Please design the outer wall of the drive end of a driverless stacker; 200 a year. x runs toward the drive end, y across from the centre line, z up from the floor.

It is welded to a cross wall whose near face is at x = 133, and to a second at x = 385. The battery door lies on its far side at y = 410, with six M6 screws at x = 150 and 378, z = 310, 545 and 780. The battery passes there: x 164 to 364, z 300 to 796. The lid rests on a line from x = 133, z = 815 to x = 397, z = 845. The hood's edge runs from there to x = 447, z = 290, then forward at z = 290.

The bumper's flange, curved at 1,100 mm radius, meets the nose at x = 765 with four M8 bolts at z = 74, ±3.5° and ±10° about the curve's centre. Casters swing about x = 545, y = ±348, the wheel by 98 mm and the crown over it by 65 mm, up to z = 138 at full spring travel; as the drive wheel wears, shims come out and let them up 6 mm more, to z = 144. Their shelves, at z = 196 to 208, bring up to 1.4 kN each. A scanner lead enters each front corner at z = 70. Expect knocks.

This wall carries caster shelves and a bumper as well as closing the bay, so it is structure: 8 mm S235, laser-cut and rolled, then welded to both cross walls. The thickness also lets the six M6 door screws be tapped straight into it.

The sides are flat, 820 mm apart, and run into 170 mm corners. The nose is rolled to 1,100 mm so that the bumper's flange lies against it. The lower edge stays 30 mm off the floor.

The casters swing out past the sides, so each side has an arch up to z = 146, 2 mm above their highest point with all their shims out. It runs on into the rolled corner, where it is cut square to the plate. Its sloping rear edge stands 2 mm clear of the wheel. An arch up to z = 140, with its rear edge 4 mm further forward beside the wheel, would foul the casters once the shims are out: at full spring travel the crown would stand 4 mm above its top, and the wheel would overlap its rear edge by 2 mm.

The doorway is 208 x 506 mm, which leaves the battery 4 mm on each side and at the top. The skirt ends at z = 288, 2 mm under the hood. Four 9 mm holes take the bumper's bolts, and a 14 mm hole in each corner takes a scanner lead and its grommet. The near side also has a 113 x 29 mm hand slot.

The part in build123d (millimetres):

```python
"""Body shell."""

import math
from functools import cache
from build123d import *

def sin(a):
    return math.sin(math.radians(a))


def cos(a):
    return math.cos(math.radians(a))


def tan(a):
    return math.tan(math.radians(a))


def grid(xs, ys):
    return [(x, y) for x in xs for y in ys]


HALF, NOSE, CORNER, CROWN, SWEEP = 410, 765, 170, 1100, 13
SHELL_T, SILL_Z, SKIRT_Z = 8, 30, 288
INNER_HALF = HALF - SHELL_T
MAST_WALL_X = 133
HOOD_EDGE = [(397, 845), (447, SKIRT_Z + 2)]
HOOD_EDGE_R, HOOD_GAP = 70, 2
HAND_SLOT = (216, 329, 680, 709, 14)
BATTERY_Z = 300
SLIDE_T = 6
FLOOR_TOP = BATTERY_Z - SLIDE_T
DOORWAY = (160, 368, FLOOR_TOP, 800, 12)
DOOR_SCREWS = grid((150, 378), (310, 545, 780))
LID_TILT = 6.5
LID_ORIGIN = (149, 817)
BUMPER_BOLT_Z = 74
BUMPER_BOLT_ANGLES = (-10, -3.5, 3.5, 10)
CUT = Mode.SUBTRACT
CLEAR = {3: 3.4, 4: 4.5, 5: 5.5, 6: 6.6, 8: 9, 10: 11, 12: 13.5, 16: 17.5}
FRONT = (1, 0, 0)
FAR = (0, 1, 0)
NEAR = (0, -1, 0)
UP = (0, 0, 1)
BOTH = (-1, 1)


def shape(points):
    """A face through corners (x, y) or (x, y, radius)."""
    if sum(a[0] * b[1] - a[1] * b[0] for a, b in zip(points, [*points[1:], points[0]])) < 0:
        points = points[::-1]
    corners, edges, ends = [Vector(p[0], p[1]) for p in points], [], []
    for k, (p, at) in enumerate(zip(points, corners)):
        if len(p) > 2 and p[2]:
            a, b = (corners[k - 1] - at).normalized(), (corners[(k + 1) % len(points)] - at).normalized()
            half = a.get_angle(b) / 2
            ends.append((at + a * p[2] / tan(half), at + b * p[2] / tan(half), at + (a + b).normalized() * (p[2] / sin(half) - p[2])))
        else:
            ends.append((at, at, None))
    for (a, b, middle), following in zip(ends, [*ends[1:], ends[0]]):
        if middle is not None:
            edges.append(Edge.make_three_point_arc(a, middle, b))
        if (following[0] - b).length > 1e-6:
            edges.append(Edge.make_line(b, following[0]))
    return Face(Wire(edges))


def panel(x0, x1, y0, y1, r=0):
    return [(x0, y0, r), (x1, y0, r), (x1, y1, r), (x0, y1, r)]


def prism(axis, points, a, b, mode=Mode.ADD):
    """An outline in (y, z), (x, z) or (x, y), extruded from a to b along the third axis."""
    plane = {"x": Plane.YZ.offset(a), "y": Plane.XZ.offset(-a), "z": Plane.XY.offset(a)}[axis]
    extrude(plane * shape(points), amount=b - a, dir={"x": FRONT, "y": FAR, "z": UP}[axis], mode=mode)


def rounds(d, points, way, length, mode=Mode.ADD):
    add([Solid.make_cylinder(d / 2, length, Plane(p, z_dir=way)) for p in points], mode=mode)


def bores(d, points, way, length):
    rounds(d, points, way, length, CUT)


def bow(back, nose, half, corner, crown, sweep, inset=0.0):
    """A plan with straight sides, round corners and a crowned front that is swept back by an angle."""
    nose, half, corner, crown = nose - inset, half - inset, corner - inset, crown - inset
    apex = nose + crown * (1 / cos(sweep) - 1)
    shoulder = apex - half * tan(sweep)
    return [(back, -half), (shoulder, -half, corner), (apex, 0, crown), (shoulder, half, corner), (back, half)]


PLAN = (NOSE, HALF, CORNER, CROWN, SWEEP)
CORNER_AT = (bow(0, *PLAN)[1][0] - CORNER * tan((90 - SWEEP) / 2), HALF - CORNER)


def crown_points(nose, crown, inset, angles, z):
    """Points on a crowned front, each with its outward direction."""
    return [((nose - crown + (crown - inset) * cos(a), (crown - inset) * sin(a), z), (cos(a), sin(a), 0)) for a in angles]


def skirt_way(s):
    return sin(55), s * cos(55), 0


def skirt_hole(s, r, z=70):
    """A point on the axis of the scanner lead's hole, r from the centre of the skirt's corner."""
    return tuple(Vector(CORNER_AT[0], s * CORNER_AT[1], z) + Vector(skirt_way(s)) * r)


def hood_opening(gap):
    """The side view of the hood's place, grown by gap."""
    (x0, z0), (x1, z1) = HOOD_EDGE
    lean = (x1 - x0) / (z0 - z1)
    return [(x0 - gap - 60 * lean, z0 + 60), (x1 - gap + gap * lean, z1 - gap, HOOD_EDGE_R + gap), (850, z1 - gap), (850, z0 + 60)]


@cache
def make_body_shell():
    with BuildPart() as part:
        prism("z", bow(MAST_WALL_X, *PLAN), SILL_Z, 850)
        prism("z", bow(MAST_WALL_X - 1, *PLAN, SHELL_T), SILL_Z, 850, CUT)
        lid_line = [(x, LID_ORIGIN[1] - 0.15 + (x - LID_ORIGIN[0]) * tan(LID_TILT)) for x in (100, 420)]
        prism("y", [*lid_line, (420, 900), (100, 900)], -HALF, HALF, CUT)
        prism("y", hood_opening(HOOD_GAP), -HALF, HALF, CUT)
        prism("y", panel(*HAND_SLOT), -HALF, -INNER_HALF, CUT)
        # Caster arches, cut square to the plate where it curves; they clear the casters with all shims out
        prism("y", [(445, SILL_Z), (483, 146, 35), (600, 146), (600, SILL_Z)], -HALF, HALF, CUT)
        for s in BOTH:
            ray = Plane((CORNER_AT[0], s * CORNER_AT[1], 0), x_dir=(cos(27), -s * sin(27), 0), z_dir=(sin(27), s * cos(27), 0))
            arch = shape([(-50, -s * SILL_Z), (5, -s * SILL_Z), (5, -s * 146, 30), (-50, -s * 146)])
            extrude(ray.offset(130) * arch, amount=50, dir=ray.z_dir, mode=CUT)
            bores(14, [skirt_hole(s, 150)], skirt_way(s), 30)
        for at, way in crown_points(NOSE, CROWN, SHELL_T + 1, BUMPER_BOLT_ANGLES, BUMPER_BOLT_Z):
            bores(CLEAR[8], [at], way, 12)
        prism("y", panel(*DOORWAY), INNER_HALF, HALF, CUT)
        bores(6, [(x, HALF, z) for x, z in DOOR_SCREWS], NEAR, SHELL_T)
    return part.part


result = make_body_shell()
```
